- Left half of the helmet and body of a toy scooter rider, the eye-catcher in the shop's pictures. This half also holds the rider to the seat.
- Datum, mm: craft's floor z = 0, bow −y, left +x.
- Right half: meets this one on x = 0, for good. It has holes 1.36 across and 2.4 deep at (y, z) = (−10.4, 80.9) and (5.5, 70.3).
- Seat: top at z = 60.5. A slot in it, x 0 to 2.25 and 3.3 long about y = 11.8, opens below at z = 55.2. The battery's cell lies at z = 53.
- The rider goes on with about 5 N and comes off with less than 10 N, many times.
- Left arm and leg: 2 mm pegs, 1.6 long, entering a flat side at x = 5.4, at (y, z) = (−1.8, 74.5) and (11.6, 66.8).
- The whole toy stays under 100 high. 100,000 a year.

A figure this thick would sink if moulded solid, so it is split down the middle and hollowed to 1.1 mm walls, or 1.5 mm in the helmet round the visor. ABS takes both glue and a bright chrome coat. Pins, clip and glue faces stay bare, so the coat does not spoil their fits or crack off the clip as it bends.

Two 1.3 mm pins reach 1.8 mm into the other half. Each pin and the post behind it are one cross of ribs, 0.6 mm thick where they meet the outer wall, since a solid post, 3.1 mm thick, would leave a sink mark in the chrome. The ribs run on through the pin, since a round pin would overhang the gaps between them and trap the mould's core. Their ends are rounded there, since square ones would measure 1.39 mm across the corners and not enter the 1.36 mm holes. The flank is flat at x = 5.4, with 2.06 mm holes for the limbs' pegs.

The clip is a fork moulded on this half alone, so the glue joint does not run through it. Each prong thins from 1.1 mm at its root to 0.75 mm behind its barb, with a 1 mm gap between the roots. The barbs stand 0.35 mm proud and hook under the slot at z = 55.2. Sloped faces on both sides of the barbs let it go on with 5 N and off with 7 N. The tips end 0.8 mm above the cell.

Each prong bends by 0.3 mm. If it were 1.1 mm thick throughout, that would strain its root by 1.5%, about as much as ABS bears many times, and a sharp corner there would raise that further. The thinner end takes more of the bend, so the root strains by 1.1%. With a 0.4 mm radius, the corner at the outer root adds only about a quarter to that, which makes 1.4%. The radius reaches past the edge of the seat's slot, so the seat's designer is asked for a 0.5 mm chamfer at both ends of the slot's mouth. Without it, the rider would not sit down fully.

The helmet has a 7.3 mm radius, with a visor sunk by 0.4 mm, and a raised band of 0.3 mm over the crown takes it to z = 88.5. The mould opens along x, so the visor's end wall by the ear runs nearly along x, with over 5° of draft. A wall square to the helmet's surface would undercut the mould by 0.19 mm, and the half would catch there.

The model, in build123d:

```python
"""Rider left."""

import functools
import math
from build123d import *

SIDES = (1, -1)
DRAFT = 1
BOSS_D = 3.6
SEAT_Z = 60.5
HELMET = (-10.4, 80.9, 7.3)
SPINE = ((-1.2, 73, 6.2), (6.5, 70, 5.6), (11.8, 65.4, 6.2))
NECK = ((-7, 78, 3.6), (-2, 74.8, 4.2))
VISOR_ANGLES, VISOR_DEPTH = (184, 194, 232, 262), 0.4  # brow, visor and chin bar, from aft over the top
VISOR_FLARE = 3  # degrees; turns the end walls of the visor's recess along x, so that the mould lets go
CREST_ANGLES, CREST_H, CREST_REACH = (30, 186), 0.3, 14  # the raised band over the helmet's crown
FLANK_X, RIDER_WALL = 5.4, 1.1
ARM = ((-1.8, 73.8, 3.2), (-7.3, 68, 2.6), (-16.3, 68.2, 1.9))  # shoulder, elbow, wrist
LEG = ((11.6, 66.1, 3.9), (1.8, 62, 3), (10.6, 52.8, 2.2))  # hip, knee, ankle
PEG_D = 2
PEG_RISE = 0.7
CLIP_T = 2.2
CLIP_W = 3.2
CLIP_Z = 55.2
CLIP_PRONG = ((0.5, SEAT_Z + 0.3), (0.9, CLIP_Z - 1.4), (1.3, CLIP_Z - 1.4), (1.95, CLIP_Z - 0.55), (1.95, CLIP_Z - 0.4), (CLIP_W / 2, CLIP_Z),
              (CLIP_W / 2, SEAT_Z + 0.02), (CLIP_W / 2 + 0.6, SEAT_Z + 0.02), (CLIP_W / 2 + 0.6, SEAT_Z + 0.3))  # on with 5 N and off with 7 N; the last three lie inside the body's floor
CLIP_ROOT_R = 0.4  # at the outer root, which is stretched when the prong bends
RIDER_PINS, RIDER_PIN_D, RIDER_PIN_L = (HELMET[:2], (5.5, 70.3)), 1.3, 1.8
PIN_RIB = (0.45, 0.6)  # thickness at the pin's tip and at the outer wall


def grown(points, by):
    """A polygon with each side moved outward."""
    turn = math.copysign(1, sum(a[0] * b[1] - a[1] * b[0] for a, b in zip(points, [*points[1:], points[0]])))
    out = []
    for k, p in enumerate(points):
        a, b = (Vector(*p) - Vector(*points[k - 1])).normalized(), (Vector(*points[(k + 1) % len(points)]) - Vector(*p)).normalized()
        out.append(tuple(Vector(*p) + Vector(a.Y + b.Y, -a.X - b.X) * (turn * by / (1 + a.dot(b))))[:2])
    return out


def slab(plane, points, start, end, by=0.0):
    """A polygon on a plane, extruded from start to end along the plane's normal."""
    with BuildPart() as p:
        with BuildSketch(plane.offset(start)):
            Polygon(*counter_clockwise(grown(points, by)), align=None)
        extrude(amount=end - start)
    return p.part


def counter_clockwise(points):
    return points if sum(a[0] * b[1] - a[1] * b[0] for a, b in zip(points, [*points[1:], points[0]])) > 0 else points[::-1]


def turned(points, x=0.0, y=0.0):
    """A polygon of radius and height, revolved about an upright axis."""
    with BuildPart() as p:
        with BuildSketch(Plane.XZ):
            Polygon(*counter_clockwise(list(points)), align=None)
        revolve(axis=Axis.Z)
    return Pos(x, y) * p.part


def post(x, y, d, start, end, draft=DRAFT):
    """A round boss or pin of diameter d at z = start, which widens toward z = end."""
    return turned(((0, start), (d / 2, start), (d / 2 + abs(end - start) * math.tan(math.radians(draft)), end), (0, end)), x, y)


def rect(x0, x1, y0, y1):
    return [(x0, y0), (x1, y0), (x1, y1), (x0, y1)]


def polar(r, angle, x=0.0, y=0.0):
    return x + r * math.cos(math.radians(angle)), y + r * math.sin(math.radians(angle))


def capsule(a, b, inset=0.0):
    """Two balls (y, z, radius) in the plane x = 0 and the cone that touches both."""
    ra, rb, length = a[2] - inset, b[2] - inset, math.dist(a[:2], b[:2])
    touch = math.degrees(math.acos((ra - rb) / length))
    with BuildPart() as p:
        with BuildSketch():
            with BuildLine():
                ThreePointArc((-ra, 0), polar(ra, (180 + touch) / 2), polar(ra, touch))
                Line(polar(ra, touch), polar(rb, touch, length))
                ThreePointArc(polar(rb, touch, length), polar(rb, touch / 2, length), (length + rb, 0))
                Line((length + rb, 0), (-ra, 0))
            make_face()
        revolve(axis=Axis.X)
    return Plane((0, *a[:2]), x_dir=(0, b[0] - a[0], b[1] - a[1]), z_dir=(1, 0, 0)).location * p.part


def chain(joints, inset=0.0):
    """Capsules from joint to joint; each begins a little inside the one before."""
    return [capsule((*a[:2], a[2] - 0.25 * bool(k)), b, inset) for k, (a, b) in enumerate(zip(joints, joints[1:]))]


def helmet_band(start, end, low, high, reach, flare=0.0):
    """A strip of the helmet's shell between two angles about the ears' line. Its outside reaches further by the flare."""
    with BuildPart() as p:
        with BuildSketch():
            with BuildLine():
                ThreePointArc(polar(high, 90 - reach - flare), (0, high), polar(high, 90 + reach + flare))
                Line(polar(high, 90 + reach + flare), polar(low, 90 + reach))
                ThreePointArc(polar(low, 90 + reach), (0, low), polar(low, 90 - reach))
                Line(polar(low, 90 - reach), polar(high, 90 - reach - flare))
            make_face()
        revolve(axis=Axis.X, revolution_arc=end - start)
    return Pos(0, *HELMET[:2]) * Rot(start, 0, 0) * p.part


@functools.cache
def torso_form(inset):
    with BuildPart() as p:
        add(chain(SPINE, inset) + chain(NECK, inset))
        add(slab(Plane.YZ, rect(-30, 30, SEAT_Z + inset, 95), inset - FLANK_X, FLANK_X - inset), mode=Mode.INTERSECT)
        with Locations((0, *HELMET[:2])):
            Sphere(HELMET[2] - inset * (1 + VISOR_DEPTH / RIDER_WALL), rotation=(0, 90, 0))
    return p.part


def along_x(y, z, d, start, end, draft=0.0):
    return Plane.YZ.location * post(y, z, d, start, end, draft)


def limb_peg(joints, d, start, end):
    return along_x(joints[0][0], joints[0][1] + PEG_RISE, d, start, end)


def pin_cross(y, z, depth):
    """A pin and its post in one cross of ribs, which thicken from the pin's tip to the outer wall."""
    tip, root = PIN_RIB
    rib = slab(Plane.XY, ((-RIDER_PIN_L, -tip / 2), (depth, -root / 2), (depth, root / 2), (-RIDER_PIN_L, tip / 2)), -2, 2)
    cross = rib + Rot(90, 0, 0) * rib
    with BuildPart() as p:
        add([along_x(0, 0, BOSS_D - 0.5, 0, depth, DRAFT), along_x(0, 0, RIDER_PIN_D, -RIDER_PIN_L, 0)])
        add(cross, mode=Mode.INTERSECT)
    return Pos(0, y, z) * p.part


@functools.cache
def torso_half():
    r, (brow, visor, chin, throat) = HELMET[2], VISOR_ANGLES
    with BuildPart() as p:
        add(torso_form(0))
        add([helmet_band(brow, visor - 3, r - 0.3, r + VISOR_DEPTH, 72), helmet_band(chin + 3, throat, r - 0.3, r + VISOR_DEPTH, 62)])
        add(helmet_band(*CREST_ANGLES, r - 0.2, r + CREST_H, CREST_REACH))
        add(helmet_band(visor, chin, r - VISOR_DEPTH, r + 0.2, 62, VISOR_FLARE), mode=Mode.SUBTRACT)
        add(along_x(*HELMET[:2], 3.2, r - 1, r + 0.35, -10))
        split(bisect_by=Plane.YZ)
        add(torso_form(RIDER_WALL), mode=Mode.SUBTRACT)
        add([limb_peg(joints, PEG_D + 0.06, FLANK_X - RIDER_WALL - 0.5, FLANK_X + 0.1) for joints in (ARM, LEG)], mode=Mode.SUBTRACT)
    return p.part


@functools.cache
def make_rider_left():
    with BuildPart() as p:
        add(torso_half())
        add([pin_cross(y, z, depth) for (y, z), depth in zip(RIDER_PINS, (HELMET[2] - 0.9, FLANK_X - 0.6))])
        # The fork that clips into the seat's slot
        for side in SIDES:
            with BuildSketch(Plane.YZ) as s:
                Polygon(*counter_clockwise([(SPINE[2][0] + side * y, z) for y, z in CLIP_PRONG]), align=None)
                fillet([v for v in s.vertices() if abs(v.Y - SEAT_Z) < 0.1 and abs(v.X - SPINE[2][0]) < CLIP_W / 2 + 0.1], CLIP_ROOT_R)
            extrude(amount=CLIP_T, taper=0.55)
    return p.part


result = make_rider_left()
```
